Behind the visible 57 x 25 mm faceplate of a door latch, this plate joins the faceplate to the latch's tubular case; 200,000 are needed a year, for damp rooms. Depths are from the faceplate's rear: the faceplate has two screw dimples 41 mm apart, which taper at 90° from 8.2 to 6.6 mm outside and are to be fixed through this plate; the case, 22 mm outside and 20.4 mm inside, ends at 2 mm and has two lugs, 34° wide, on the plate's long axis, whose spread heads need 0.5 mm of height under the faceplate. An 18 mm bolt with a flat along the plate, 5 mm from its axis, slides through, and the full-round part behind its flat must stop at 2 mm under a spring of 5 N; behind the plate the door has a 25.4 mm hole in wood.

The plate is never seen, so plain DC01 sheet, 1.2 mm thick, stamped and zinc plated, is enough. It is 25 mm wide and about 52 mm long, so the faceplate covers it.

The case's spread lugs need room under a flat faceplate. I press the middle back by 0.8 mm into a well with a 25 x 21 mm floor. The 0.5 mm heads then lie 0.3 mm below the faceplate, and the well's rear face comes to 2 mm, where the case ends and the bolt's shoulder stops.

The opening follows the bolt with 0.15 mm of play, flat included, and has notches for the lugs. Two 6.6 mm holes, countersunk to 8.2 mm, take the dimples.

A flaw remains. With its sloping sides the well is 26.6 mm long at the root, so each end crushes 0.6 mm of wood at the hole's rim. A small chamfer in the door avoids that.

The part in CadQuery (millimetres):

```python
"""Back plate. z runs outward from the door; z = 0 is the faceplate's front, so its rear, from which depths are given, is at z = -1."""

from math import cos, radians, sin, sqrt
import cadquery as cq

PLAY = 0.15
FACE_W = 25
FACE_T = 1
SCREW_PITCH = 41
SINK_D = 8.2
BACK_L = 47
BACK_T = 1.2
CASE_R = 11
BOLT_R = 9
BOLT_FLAT = 5
EYELET_D = 6.6
WELL_L = 25
WELL_W = 21
WELL_R = 10.4
WELL_DEPTH = 0.8
CASE_LUG_HALF = 17
CASE_FRONT = -FACE_T - BACK_T - WELL_DEPTH


def polar(r, angle):
    return r * cos(radians(angle)), r * sin(radians(angle))


def mirrored(half):
    """A whole outline from its half above the x axis."""
    return half + [(x, -y, *r) for x, y, *r in reversed(half) if y]


def rounded(corners):
    """A sketch from corners (x, y) or (x, y, radius)."""
    points = [c[:2] for c in corners]
    sketch = cq.Sketch().polygon(points + points[:1])
    for x, y, r in (c for c in corners if len(c) == 3):
        sketch = sketch.vertices(cq.selectors.NearestToPointSelector((x, y, 0))).fillet(r).reset()
    return sketch


SCREWS = [(SCREW_PITCH / 2, 0), (-SCREW_PITCH / 2, 0)]
BACK_OUTLINE = mirrored([(BACK_L / 2 + 3, 0, 20), (BACK_L / 2, FACE_W / 2, 1), (-BACK_L / 2, FACE_W / 2, 1), (-BACK_L / 2 - 3, 0, 20)])


def bolt_opening():
    """Round, with a flat on the side that holds the door shut; notched for the case's lugs."""
    r, flat, lug = BOLT_R + PLAY, BOLT_FLAT + PLAY, polar(CASE_R + PLAY, CASE_LUG_HALF + 1)
    arc = [(*polar(r / cos(radians(15)), a), r - 0.1) for a in (-45, -75)]
    notch = [(r - 0.4, lug[1], 0.5), (*lug, 0.3), ((CASE_R + PLAY) ** 2 / lug[0], 0, 9), (lug[0], -lug[1], 0.3), (r - 0.4, -lug[1])]
    half = [(sqrt(r**2 - flat**2) + 0.15, flat, 0.5), *notch, *arc]
    return [(-x, *rest) for x, *rest in half] + half[::-1]


def well(z):
    """The well's tapered body, from z down."""
    outline = (
        cq.Sketch()
        .rect(WELL_L + 2 * WELL_DEPTH, WELL_W + 2 * WELL_DEPTH)
        .vertices()
        .fillet(WELL_R + WELL_DEPTH)
        .reset()
    )
    return cq.Workplane("XY", origin=(0, 0, z)).placeSketch(outline).extrude(-WELL_DEPTH, taper=45)


opening = cq.Workplane("XY").placeSketch(rounded(bolt_opening())).extrude(CASE_FRONT)

plate = (
    cq.Workplane("XY", origin=(0, 0, -FACE_T))
    .placeSketch(rounded(BACK_OUTLINE))
    .extrude(-BACK_T)
    # a well for the case's staked lugs; it enters the edge bore
    .union(well(-FACE_T - BACK_T))
    .cut(well(-FACE_T))
    .cut(opening)
)

result = (
    plate.copyWorkplane(cq.Workplane("XY", origin=(0, 0, -FACE_T)))
    .pushPoints(SCREWS)
    .cskHole(EYELET_D, SINK_D, 90)
)
```
